Dust must not leak round the door of a robot vacuum's bin, which people open to empty it and may rinse. The door covers a mouth 161 mm wide and 19.5 high, and when shut its flat inner face stops 2.15 mm from the mouth's rim along the top; the rim leans away from it by 0.6° down the sides, so the gap is 2.35 mm along the bottom. Round the mouth, that face is free for 3.1 mm at each side, where the catches begin, 3.3 mm below and 3.4 mm above. The seal is fixed to the door. Two small plastic catches hold the door, so the seal should push with no more than about 15 N. The fan's suction is 1 to 2 kPa. 100,000 seals a year are needed.

The gap is long and the catches are weak, so the seal has to be soft. It is a frame of soft, semi-closed EPDM sponge, cut from sheet with a steel-rule die and glued to the door. A firm rubber profile would push the door off its catches.

The frame is 3 mm wide all round, which uses nearly all the room beside the catches: 167 by 25.5 mm outside, 161 by 19.5 inside. Its inner edge follows the mouth, so it does not narrow the way out for the dust.

At 3.2 mm thick it is squeezed by 1.05 mm, or 33 %, along the top, and by 0.85 mm, or 27 %, along the bottom. That leaves some squeeze where the door bows between its catches. The foam covers about 1,120 mm² and gives 6 kPa at a third of its thickness, so it pushes with 7 N at most. The corners have a 1 mm radius, which the die's bent rule can follow.

The model, in OpenSCAD:

```openscad
// Door gasket.

$fn = 96;

MOUTH = [80.5, 18.8, 38.3];  // half length, low edge, high edge
GASKET_W = 3;
GASKET_T = 3.2;
CORNER_R = 1;

eps = 0.01;

half = MOUTH[0];
z0 = MOUTH[1];
z1 = MOUTH[2];

module centred(length, width, r) {
    offset(r = r)
        square([length - 2 * r, width - 2 * r], center = true);
}

difference() {
    linear_extrude(height = GASKET_T)
        centred(2 * (half + GASKET_W), z1 - z0 + 2 * GASKET_W, CORNER_R);

    translate([0, 0, -eps])
        linear_extrude(height = GASKET_T + 2 * eps)
            centred(2 * half, z1 - z0, CORNER_R);
}
```
